Two belt drives on a wall printer's steel deck each need a mount for a 60 mm gearbox, one square and one round, 600 a year in all. From the centre of the gearbox's face, the face has a 39.96 mm pilot 3 mm high and four M5 threads on a 52 mm circle, above, below and to each side; the deck lies 32.5 mm below, with two 5.5 mm holes 36 mm apart, centred under the shaft and 5 mm in front of the face, whose M5 screws reach 10 mm above the deck. The belt runs 28 mm in front of the face, beyond a pulley hub 28 mm in diameter that starts 10 mm from it, and at worst pulls up with 500 N; on one of the drives a rubber buffer with a 6 mm long M4 stud must also stand upright, 26 mm left of the shaft, 5 mm in front of the face and 65 mm above the deck.

One plate can do all of this: it stands on edge on the deck, with the gearbox bolted to its back. I mill it from 10 mm 6061 bar, 65 mm square, so that its top edge is at the buffer's height and both sets of edge threads run in mid-thickness.

A 40 mm bore right through takes the pilot with 0.04 mm to spare, of which the anodising uses 0.01 to 0.02 mm, and keeps the plate clear of the hub's end. A 0.4 mm chamfer on the gearbox side leads the pilot in. Four 5.5 mm holes pass the gearbox screws.

The belt tries to tip the plate about its back edge. Each deck screw then takes 500 x 28/5/2 = 1400 N, well within an M5, in threads 12 mm deep. The M4 buffer thread is 10 mm deep. Both drives get the same piece, and one simply leaves that thread empty. The mount is anodised.

The part in CadQuery (millimetres):

```python
"""Motor mount, drawn lying on its gearbox side. The origin is the centre of the gearbox's face; y points up from the deck, z toward the belt, and x to the right as seen from the belt."""

import cadquery as cq

PITCH = {3: 0.5, 4: 0.7, 5: 0.8, 6: 1, 8: 1.25}  # ISO metric coarse
TAP_DRILL = {3: 2.5, 4: 3.3, 5: 4.2, 6: 5, 8: 6.8}
CLEAR = {3: 3.4, 4: 4.5, 5: 5.5, 6: 6.6, 8: 8.5}
LEAD_IN = 0.4
MOUNT, MOUNT_T, MOUNT_SCREWS = 65, 10, 36
GEAR_PILOT = 40
GEAR_CIRCLE = 52
MOUNT_BUFFER_X = -26


def blind_threads(places, d, depth):
    return places.cboreHole(TAP_DRILL[d], d, depth, depth + 3 * PITCH[d])


mount = (
    cq.Workplane("XY")
    .box(MOUNT, MOUNT, MOUNT_T, centered=(True, True, False))
    .faces(">Z")
    .workplane(origin=(0, 0, 0))
    .hole(GEAR_PILOT)
    .faces("<Z")
    .edges("%CIRCLE")
    .chamfer(LEAD_IN)
    .faces(">Z")
    .workplane(origin=(0, 0, 0))
    .polarArray(GEAR_CIRCLE / 2, 0, 360, 4)
    .hole(CLEAR[5])
)

bottom = cq.Workplane("XZ", origin=(0, -MOUNT / 2, MOUNT_T / 2))
mount = blind_threads(mount.copyWorkplane(bottom).rarray(MOUNT_SCREWS, 1, 2, 1), 5, 12)

top = cq.Workplane("ZX", origin=(MOUNT_BUFFER_X, MOUNT / 2, MOUNT_T / 2))
mount = blind_threads(mount.copyWorkplane(top).pushPoints([(0, 0)]), 4, 10)

result = mount
```
